- As a wafer pod's door closes, this part presses 25 wafers back against their stops.
- Datum, in mm: door centre for x and y (up); depth from the door's front face.
- Wafers: 300 across, 0.775 thick, axis at depth 165.5. The lowest one's underside is at y -122.5, pitch 10. Touch the edge only and lift it 0.5 at the front.
- Force: 1 to 2 N a wafer. Wafer travel and the yielding of stops and door take up an estimated 1.0 to 1.5 mm, most in the middle of a full pod.
- Door recess: x ±52, y ±132. Ribs across it end at depth 8.
- Five door hooks, x -2.7 to 0.3, at y -110, -50, 10, 50 and 100, each 5 high, with 0.25 barbs 3 mm above the ribs.
- It comes off by hand for cleaning, fits one way up and drains charge to the door.
- Pure water, 60 °C; no particles.
- 30,000 a year.

Each wafer gets its own pair of spring fingers, which follows that wafer's position. PEEK ESD suits contacts that rub on wafers and drains their charge. One injection moulding joins all 50 fingers to a spine 16 wide and 3 thick.

A finger is 7 mm wide and 1.47 thick, and its wafer bears on it 33 mm along from the spine. At 3.6 GPa its stiffness is 3EI/L³ = 0.56 N/mm. The seats reach about 2.5 past the wafer's edge, so 1.0 to 1.5 mm of bending remains and a pair gives 1.1 to 1.7 N. The force grows in proportion to the width: fingers 4.5 mm wide would give 0.7 to 1.1 N, and much of that range misses 1 N, by up to 0.3 N. At 7 mm, 3 mm stays free between neighbouring fingers. The first mouldings must still be measured in a full pod.

The seats are Vs with 45° flanks, centred 0.9 above each wafer's resting underside, which lifts its front edge by 0.5. They are crowned, so that they meet the round edge without a corner. At 7.6 high, they leave 2.4 between neighbours.

Five tongues in the spine spring past the hooks' barbs. The hooks' uneven spacing stops it going in upside down, and the closest-fitting window, at y 10, sets its height.

The part in CadQuery (millimetres):

```python
"""Wafer cushion. x and y start at the door's centre; z = 0 is the spine's back, on the door's ribs at depth 8, and z points to the wafers."""

import cadquery as cq

DRAFT = 1
DATUM = -1  # the load port's reference plane; LEVELS and DOOR_Z are heights in the pod
SLOTS = 25
PITCH = 10
FIRST_WAFER = DATUM + 44
LEVELS = [FIRST_WAFER + PITCH * k for k in range(SLOTS)]
DOOR_Z = DATUM + 166.5
SPINE_T = 3
HOOKS, HOOK_W = (-110, -50, 10, 50, 100), 5  # unevenly spaced, so that the cushion fits one way up
FINGER_W, FINGER_T, CROWN_R = 7, 1.6, 6
FINGER = [(8, 0.8), (36, 12.6), (41, 12.6)]  # the finger's back, from the spine to the end of its seat


def make_wafer_cushion():
    """A spine with a pair of spring fingers for each wafer; their crowned V seats reach 2.5 past its edge."""
    (x0, z0), (x1, z1), (x2, _) = FINGER
    spool = (
        cq.Workplane("XY", origin=(x2 - 1, 0, z1 + 2.6 - CROWN_R))
        .polyline([(0, -4), (CROWN_R + 3, -4), (CROWN_R + 3, -3), (CROWN_R, 0), (CROWN_R + 3, 3), (CROWN_R + 3, 4), (0, 4)])
        .close()
        .revolve(360, (0, 0, 0), (0, 1, 0))
    )
    seat = (
        cq.Workplane("XY", origin=((x1 + x2) / 2, 0, z1))
        .rect(x2 - x1, 7.6)
        .extrude(6, taper=DRAFT)
        .intersect(spool)
    )

    back = [(x0 - 1, z0), (x0, z0), (x1, z1), (x1 + 1, z1)]
    finger = (
        cq.Workplane("XZ")
        .polyline(back + [(x, z + FINGER_T) for x, z in back[::-1]])
        .close()
        .extrude(FINGER_W / 2, both=True)
        .union(seat)
        .mirror("YZ", union=True)
    )

    rows = [z + 0.9 - DOOR_Z for z in LEVELS]  # the V lifts a wafer's front edge by 0.5
    part = (
        cq.Workplane("XY", origin=(0, rows[SLOTS // 2], 0))
        .rect(2 * x0, SLOTS * PITCH + 4)
        .extrude(SPINE_T)
        .edges("|Z")
        .fillet(2)
    )
    # A spring tongue in each window clicks under a hook of the door; the middle window sets the height
    for y in HOOKS:
        end = HOOK_W / 2 + (0.1 if y == HOOKS[2] else 0.5)
        window = [(-2.75, -end), (3, -end), (3, 12), (1.8, 12), (1.8, -1.4), (0.28, -1.4), (0.28, 12), (-0.9, 12), (-0.9, end), (-2.75, end)]
        part = part.cut(cq.Workplane("XY", origin=(0, y, 0)).polyline(window).close().extrude(SPINE_T))

    fingers = (
        cq.Workplane("XY")
        .pushPoints([(0, y) for y in rows])
        .eachpoint(lambda loc: finger.val().moved(loc))
    )
    return part.union(fingers)


result = make_wafer_cushion()
```
